A 16 kg spool of welding wire turns on this spindle, in a case at the back of a rail robot. Datum: the face of the case's back plate, z outward.

- The back plate is 4 mm thick with an 11 mm hole, reached from behind.
- The spool's hub has a 20.4 mm bore and runs from z = 8 to 84. It needs a face to run against at z = 8.
- Beyond it a drag brake presses on the hub at z = 84: a keyed washer, a spring of about 50 N, a plain washer and an M10 lock nut, 35.4 mm in all.
- The keyed washer has a 10.3 mm hole with a flat 3.95 mm from centre. It must not turn.
- Load: 160 N at z = 63, with jolts when the machine is set down.
- It should be light; 30 a year.

One turned piece can be foot, bearing and brake stud. The foot is 40 mm across and 8 mm thick, to stand square on the plate and give the hub its running face. It is tapped M10, 24 mm deep, for a screw from behind.

The barrel is 19.9 mm for the 20.4 mm bore and ends at z = 83, 1 mm short of the hub's brake face, so the spring always presses on the hub and never on the spindle. A 10 mm stud continues for 41 mm, enough for the brake stack with thread to spare. A flat milled 3.8 mm from its axis keys the washer, so the turning hub can't work the nut loose.

At the root the bending is 160 × 55 = 8.8 N m. With the tapped hole taken out, that is 12 MPa, so 6061 leaves plenty for jolts at a third of steel's weight.

The model, in CadQuery:

```python
"""Spool spindle."""

import cadquery as cq

PITCH = {2.5: 0.45, 3: 0.5, 4: 0.7, 5: 0.8, 6: 1, 8: 1.25, 10: 1.5, 12: 1.75}
SPINDLE_D = 20
SPINDLE_L = 83
SPINDLE_FOOT = 8
BRAKE_STUD = 10
BRAKE_STUD_L = 41
BRAKE_FLAT = 3.8


def blind_tap(d, depth):
    """Thread to a depth, with the core hole three pitches deeper."""
    core = cq.Workplane("XY").circle(round(d - PITCH[d], 1) / 2).extrude(depth + 3 * PITCH[d])
    return cq.Workplane("XY").circle(d / 2).extrude(depth).union(core)


spindle = (
    cq.Workplane("XY")
    .circle(40 / 2)
    .extrude(SPINDLE_FOOT)
    .edges("%CIRCLE")
    .chamfer(0.5)
    .faces(">Z")
    .workplane(origin=(0, 0, 0))
    .circle((SPINDLE_D - 0.1) / 2)
    .extrude(SPINDLE_L - SPINDLE_FOOT)
    .faces(">Z")
    .edges()
    .chamfer(1)
    .faces(">Z")
    .workplane(origin=(0, 0, 0))
    .circle(BRAKE_STUD / 2)
    .extrude(BRAKE_STUD_L)
    .faces(">Z")
    .edges()
    .chamfer(1)
)

flat = (
    cq.Workplane("XY")
    .box(BRAKE_STUD - BRAKE_FLAT, 2 * BRAKE_STUD, BRAKE_STUD_L, centered=(False, True, False))
    .translate((BRAKE_FLAT, 0, SPINDLE_L))
)

result = spindle.cut(flat).cut(blind_tap(10, 24))
```
